An overhead hoist lifts a 300 mm wafer pod by this flange and pulls it up with 180 N in a jerk. From its centre, x right and y rearward, the hoist needs a 142 mm square with 13 mm corner chamfers, a 45 degree cone that opens upward from 35 mm at the underside, and V notches 5 mm deep and 14 mm wide at x = 0 and -30 in front, 0 and -50 behind, y = 0 and -30 on the right and 0 on the left. Below it, the shell's neck walls touch the underside along x = ±58 and y = -58, and six 9 mm bosses with 3.4 mm holes end 6.5 mm lower, at (±28, -44), (±42, 0) and (±15, 35); charge must drain into the shell, drying reaches 70 C, height is limited to 14 mm, and 20,000 are needed yearly.

Six bosses share the jerk, so each screw takes 180 / 6 = 30 N on average. I mould the flange in carbon-filled polycarbonate, which lets charge drain into the shell.

A solid slab would sink and warp as it cools in the mould. So a 3 mm deck carries two rims, each 4 mm high: one of about 2.5 mm round the edge, and one of 116 x 100 mm that stiffens the deck above the neck. The flange is then 7 mm high. The ring that forms the cone is hollowed from below, which leaves walls of about 2.8 mm.

Six sockets reach down 6.5 mm to the bosses. Each has a 9 mm well for the screw head, with 2.5 mm of plastic under it. The heads end 3.5 mm below the deck, out of the hoist's way.

The mould parts at the underside, and the gate is on the rear edge.

The model, in build123d:

```python
"""Robot flange."""

from math import radians, tan
from build123d import *

DRAFT = 0.6
SIDES = (1, -1)
CUT = Mode.SUBTRACT
STANDING = (Align.CENTER, Align.CENTER, Align.MIN)
FLANGE = 142
FLANGE_CORNER = 13
FLANGE_H = 7
CONE_D = 35
NECK = 58
LARGE_SCREW = (4.2, 13, 8, 3.5)
CLEAR = 0.4
SEAT = 2.5
DECK, FLANGE_WELL, NOTCH_DEPTH, INNER_RIM = 3, 4, 5, (100, -8)  # inner rim: length, middle
FLANGE_NOTCHES = [(0, -30), (0, -30), (0, 50), (0,)]  # front, right, rear, left
FLANGE_SCREWS = [(s * x, y) for s in SIDES for x, y in ((28, -44), (42, 0), (15, 35))]


def lean(height, angle=DRAFT):
    return height * tan(radians(angle))


def peg(d, z0, z1, mode=Mode.ADD, draft=DRAFT):
    """A round boss or cored hole, d across at z0, that narrows toward z1."""
    h = abs(z1 - z0)
    with Locations(Pos(0, 0, z0) * Rot(180 * (z1 < z0), 0, 0)):
        Cone(d / 2, d / 2 - lean(h, draft), h, align=STANDING, mode=mode)


def loop(width, height, radius, section):
    """A section (outward, z) swept round a rounded rectangle."""
    with BuildPart() as ring:
        with BuildSketch(mode=Mode.PRIVATE) as outline:
            RectangleRounded(width, height, radius)
        with BuildSketch(Plane.XZ):
            Polygon(*[(width / 2 + out, z) for out, z in section], align=None)
        sweep(path=outline.wire())
    return ring.part


def turned(section):
    """A section (radius, z) revolved about z."""
    with BuildPart() as body:
        with BuildSketch(Plane.XZ):
            Polygon(*section, align=None)
        revolve()
    return body.part


def flange_edge(notches):
    """One side of the flange, with the V notches by which the hoist finds and orients it."""
    half = FLANGE / 2
    vee = [(-NOTCH_DEPTH - 2, 0), (-2, NOTCH_DEPTH), (2, NOTCH_DEPTH), (NOTCH_DEPTH + 2, 0)]
    return [(FLANGE_CORNER - half, -half), *[(x + u, v - half) for x in sorted(notches) for u, v in vee], (half - FLANGE_CORNER, -half)]


with BuildPart() as flange:
    with BuildSketch() as outline:
        Polygon(*[Vector(p).rotate(Axis.Z, 90 * k) for k, notches in enumerate(FLANGE_NOTCHES) for p in flange_edge(notches)], align=None)
    extrude(amount=FLANGE_H, taper=1)
    with BuildSketch(Plane.XY.offset(FLANGE_H)):
        offset(outline.sketch, -SEAT, kind=Kind.INTERSECTION)
    extrude(amount=DECK - FLANGE_H, taper=1, mode=CUT)
    add(Pos(0, INNER_RIM[1]) * loop(2 * NECK, INNER_RIM[0], 3, [(0, DECK), (-0.1, FLANGE_H), (-2.1, FLANGE_H), (-2.2, DECK)]))
    r = CONE_D / 2  # the hoist centres itself in this 45 degree cone
    Cylinder(r + 10, 2 * FLANGE_H, mode=CUT)
    add(turned([(r, 0), (r + 4, 0), (r + 8.2, 4.2), (r + 8.4, 0), (r + 11.2, 0), (r + 11, FLANGE_H), (r + FLANGE_H, FLANGE_H)]))
    with Locations(*FLANGE_SCREWS):
        peg(13.5, 0, -FLANGE_WELL - SEAT)
        peg(9, DECK, -FLANGE_WELL, CUT)
        Cylinder((LARGE_SCREW[0] + CLEAR) / 2, 20, mode=CUT)

result = flange.part
```
